A bench technician takes this lid off a high-voltage rack instrument to reach the inside. The same lid closes the underside, so 400 are needed a year.

- It drops into an opening 207 mm wide and 240 mm deep, onto two side ledges 2 mm below the case's outer face.
- Each ledge reaches 11 mm in from the side of the opening.
- M3 threads in the ledges lie at ±97 mm across and ±76.5 mm along, from the opening's centre.
- Nothing may stand above the case, because other rack units sit directly over and under it.
- It carries no load beyond handling, in room air with the case at up to 50 °C.
- The instrument runs on mains, so the lid must be bonded to the earthed case. No earth lead goes to it and the case's walls are anodised, so its four bare stainless screws make the bond.
- Mass at most 0.3 kg.

A flat plate does the whole job, so it is laser-cut from 2 mm 5052 sheet, countersunk, deburred and painted with the four countersinks masked. The sheet's thickness fills the step above the ledges exactly. At 206.4 × 239.4 × 2 mm it holds 99 cm³ and weighs about 0.27 kg; steel would weigh 0.78 kg.

The outline leaves 0.3 mm all round, and the plate still rests on 10.7 mm of each ledge. Four countersinks, 6.1 mm across, take the M3 heads below the face. They go 1.35 mm deep and leave a 0.65 mm land under the head; 1.5 mm sheet would leave only 0.15 mm. The hole pattern is symmetrical, so one part fits top and bottom, either way round.

Paint under the screw heads could leave the lid unearthed, and a fault inside could then make it live. So the countersinks stay bare, and the ledges' threads must be free of anodising too. The bond is still to be measured on a finished case: at most 0.1 Ω from each lid to the mains inlet's earth pin.

The part in build123d (millimetres):

```python
"""Cover."""

from build123d import *

WIDTH = 213
DEPTH = 255
WALL = 3
SHEET = 2
PLAY = 0.3
INNER = WIDTH - 2 * WALL
RAIL_FACE = 7.5
COVER_SIZE = (INNER - 2 * PLAY, DEPTH - 2 * (RAIL_FACE + PLAY))
COVER_X, COVER_Y = 97, 76.5
M3_CLEAR = 3.4
M3_SINK = 6.1
LOW = (Align.CENTER, Align.CENTER, Align.MIN)

with BuildPart() as cover:
    Box(*COVER_SIZE, SHEET, align=LOW)
    with Locations((0, 0, SHEET)), GridLocations(2 * COVER_X, 2 * COVER_Y, 2, 2):
        CounterSinkHole(M3_CLEAR / 2, M3_SINK / 2, SHEET, 90)

result = cover.part
```
